The carriage of a stone polisher is built on this part, which rides on a beam and carries eight polishing heads. From its centre, four guide blocks (M8 on 50 × 50 mm) sit under it at x = ±600, y = ±125 mm. The heads' axes are at x = ±212.5 and ±637.5, y = ±350. At each one a 32 mm shaft passes through, a bearing column with a 138 mm flange stands on top (four M8 on a 118 mm circle), and two air cylinders stand beside it on a 210 mm circle, with their 45 mm noses reaching down through. Four M6 screws on a 158 mm circle are driven from above into a part below. A drive pinion, 96 mm over its teeth, must lift out at x = -935, y = 0. Over it stand the stool of its gearbox (four M10 at x = -915 and -868, y = ±153) and an FL207 flange bearing (two M12 at x = -935, y = ±65). Four valve blocks take two M6 each, at the heads' x and y = ±70, and two M12 × 1 limit switches screw in at x = ±760, y = -70. The cylinders of one row can push the plate up with 7.85 kN; ribs and webs are welded to it. Forty a year.

Every head's alignment starts from this plate, yet ribs and webs are welded to it and will pull it out of flat. So it is laser-cut from 12 mm S235 and welded first. The holes are drilled and tapped and the seats milled afterwards.

The seats are 2 mm deep: four pockets of 136 × 84 mm below for the guide blocks, and eight circles of 140 mm on top for the columns. They leave 10 mm of plate, or 1.25 diameters of thread for the M8 column screws.

The plate is 1,614 × 1,000 mm. A tongue 410 mm wide runs on to x = -1,002, because the drive stands outside the heads. Its 99 mm hole lets the pinion out upward. Holes of 50 mm clear the shafts, 45.5 mm holes centre the cylinder noses, and 13 mm holes let the M6 screws and their heads through.

CAD program (CadQuery, mm):

```python
"""Saddle."""

import math
import cadquery as cq

CLEAR = {4: 4.5, 5: 5.5, 6: 6.6, 8: 9, 10: 11, 12: 13.5, 16: 17.5}
SEAT_CUT = 2  # depth of the seats that are milled after welding
BLOCK_SCREWS = [(a, b) for a in (-25, 25) for b in (-25, 25)]
MODULE = 3
PINION_TEETH = 30
PINION_R = MODULE * PINION_TEETH / 2
BEAM_RAIL_Y = 125
BELLOWS_HALF = 205
HEAD_PITCH = 425
ROW_Y = 350
HEAD_X = [(k - 1.5) * HEAD_PITCH for k in range(4)]
COVER_T = 2
COVER_HALF = 811
HOOD_HALF = 846
PLATE_T = 12
SADDLE_Y = 500
SADDLE_LEFT = 1002
FRAME_HALF = COVER_HALF - COVER_T
WEB_HALF = HOOD_HALF - COVER_T
SADDLE_BLOCKS = [(x, y) for x in (-600, 600) for y in (-BEAM_RAIL_Y, BEAM_RAIL_Y)]
BLOCK_SEAT = (136, 84, 11)
COLUMN_SEAT_D = 140
SHAFT_HOLE = 50
DRIVE_X = -935
STOOL_SCREWS = [(x, y) for x in (20, 67) for y in (-153, 153)]
STEADY_SCREWS = [(0, -65), (0, 65)]  # FL207
DOG_Y = -70
LIMITS = [(x, DOG_Y) for x in (-760, 760)]
VALVE_SCREWS = [(0, -70), (0, 70)]
QUILL_PCD = 158
CYLINDER_PCD = 210
CYLINDER_NOSE = 45
COLUMN_PCD = 118


def polar(radius, angle):
    return radius * math.cos(math.radians(angle)), radius * math.sin(math.radians(angle))


def circle_of(diameter, count, first=0):
    return [polar(diameter / 2, first + k * 360 / count) for k in range(count)]


COLUMN_SCREWS = circle_of(COLUMN_PCD, 4)
CYLINDERS = circle_of(CYLINDER_PCD, 2, 45)
YOKE_SCREWS = circle_of(QUILL_PCD, 4)
HEAD_XY = [(x, y) for y in (-ROW_Y, ROW_Y) for x in HEAD_X]


def round_each(centres, points):
    return [(x + a, y + b) for x, y in centres for a, b in points]


def saddle_plate():
    return (
        cq.Workplane("XY")
        .rect(2 * FRAME_HALF - 4, 2 * SADDLE_Y)
        .extrude(-PLATE_T)
        .pushPoints([((WEB_HALF - SADDLE_LEFT) / 2, 0)])
        .rect(WEB_HALF + SADDLE_LEFT, 2 * BELLOWS_HALF)
        .extrude(-PLATE_T)
        .pushPoints(HEAD_XY)
        .hole(SHAFT_HOLE)
        .pushPoints([(DRIVE_X, 0)])
        .hole(2 * (PINION_R + MODULE + 1.5))  # the pinion lifts out through it
        .pushPoints(round_each(HEAD_XY, CYLINDERS))
        .hole(CYLINDER_NOSE + 0.5)
        .pushPoints(round_each(HEAD_XY, YOKE_SCREWS))
        .hole(13)  # the M6 screws and their heads pass through
        .pushPoints(round_each(SADDLE_BLOCKS, BLOCK_SCREWS))
        .hole(CLEAR[8])
        .pushPoints(round_each(HEAD_XY, COLUMN_SCREWS))
        .hole(8)
        .pushPoints(round_each([(x, 0) for x in HEAD_X], VALVE_SCREWS))
        .hole(6)
        .pushPoints(round_each([(DRIVE_X, 0)], STOOL_SCREWS))
        .hole(10)
        .pushPoints(round_each([(DRIVE_X, 0)], STEADY_SCREWS) + LIMITS)
        .hole(12)
    )


def make_saddle():
    """The seats of the guide blocks and of the bearing columns are milled after welding"""
    length, width, corner = BLOCK_SEAT
    block_seats = (
        cq.Workplane("XY", origin=(0, 0, -PLATE_T))
        .pushPoints(SADDLE_BLOCKS)
        .rect(length, width)
        .extrude(SEAT_CUT)
        .edges("|Z")
        .fillet(corner)
    )
    return (
        saddle_plate()
        .cut(block_seats)
        .pushPoints(HEAD_XY)
        .hole(COLUMN_SEAT_D, SEAT_CUT)
    )


result = make_saddle()
```
